A robot arm's foot has a smaller bolt pattern than the bench it stands on. This part joins the two. Datum: the arm's vertical axis, at the foot's underside.

- Foot: 176 mm square, with four M8 screws on a 140 mm square. They are 20 mm long, and their heads sit 11 mm above the datum.
- Two 5 mm dowels, 12 mm long, locate the foot, on its centre line, at 81 mm either side of the axis. Half their length belongs in this part.
- Bench: flat, with four M8 threads on a 196 mm square, parallel to the foot's.
- Space on the bench: 250 × 250 mm.
- Load: 200 N m of overturning moment in any direction, as much twist about the axis, and 340 N of weight.
- Indoor use, with splashes and wiping.
- 500 a year.

The foot screws reach 20 − 11 = 9 mm below the foot. A 10 mm plate takes all of that in thread and keeps the screw tips 1 mm off the bench. The four M8 threads therefore run right through.

Tipping over the foot's edge pulls two screws with 200 / (2 × 0.158) = 630 N each. The nearest bench screw is 40 mm away on the diagonal. That gives 25 N m, or about 25 MPa in a strip 60 mm wide, which 6061-T6 bears easily.

A 220 mm square leaves 12 mm from each bench hole's centre to the edge, enough for a washer. Those holes are 9 mm, for play on the bench. The dowel holes are reamed 6 mm deep and stay blind. In twist each dowel takes at most 1.2 kN, or 41 MPa on its side. The outline is milled from plate with its corners rounded to 6 mm, and the piece is anodised against splashes.

CAD program (build123d, mm):

```python
"""Mounting plate."""

from typing import NamedTuple
from build123d import *

PITCH = {2: 0.4, 2.5: 0.45, 3: 0.5, 4: 0.7, 5: 0.8, 6: 1, 8: 1.25}
CLEARANCE = {2: 2.4, 2.5: 2.9, 3: 3.4, 4: 4.5, 5: 5.5, 6: 6.6, 8: 9}
REAMER_RUN_OUT = 0.6
PLATE_W, PLATE_T, PLATE_R, PLATE_BOLTS = 220, 10, 6, 196
FOOT_BOLTS = 140
FOOT_DOWELS = 162


class Holes(NamedTuple):
    """Like holes. Each place lies on the face, with z out of the metal. kind: drill, flat, ream or tap."""

    places: list
    d: float
    depth: float
    kind: str = "drill"
    above: float = 0  # how far over the place the tool meets metal
    fine: float = 0  # the pitch, if it isn't the coarse one

    @property
    def pitch(self):
        return self.fine or PITCH[self.d]


FLIP = Rot(X=180)


def around(pcd, angles, z=0, down=False):
    return [Rot(Z=a) * Pos(pcd / 2, 0, z) * (FLIP if down else Location()) for a in angles]


def tap_drill_depth(holes):
    return holes.depth + 3 * holes.pitch


def drill(patterns):
    for h in patterns:
        cuts = [(h.d, h.depth)]
        if h.kind == "tap":
            cuts.append((h.d - h.pitch, tap_drill_depth(h)))
        if h.kind == "ream":
            cuts.append((h.d - 0.2, h.depth + REAMER_RUN_OUT))
        for d, depth in cuts:
            with Locations(*[place * Pos(Z=(h.above - depth) / 2) for place in h.places]):
                Cylinder(d / 2, depth + h.above, mode=Mode.SUBTRACT)


def raise_sketch(sketch, z0, z1, mode=Mode.ADD, plane=Plane.XY):
    extrude(plane.offset(z0) * sketch, z1 - z0, dir=plane.z_dir, mode=mode)


def corners(side, z):
    return [Pos(x * side / 2, y * side / 2, z) for x in (-1, 1) for y in (-1, 1)]


def plate_outline():
    with BuildSketch() as outline:
        RectangleRounded(PLATE_W, PLATE_W, PLATE_R)
    return outline.sketch


def mounting_plate_holes():
    return [Holes(corners(FOOT_BOLTS, 0), 8, PLATE_T + 0.5, "tap"), Holes(corners(PLATE_BOLTS, 0), CLEARANCE[8], PLATE_T),
            Holes(around(FOOT_DOWELS, (90, 270)), 5, 6, "ream")]


with BuildPart() as plate:
    raise_sketch(plate_outline(), -PLATE_T, 0)
    drill(mounting_plate_holes())

result = plate.part
```
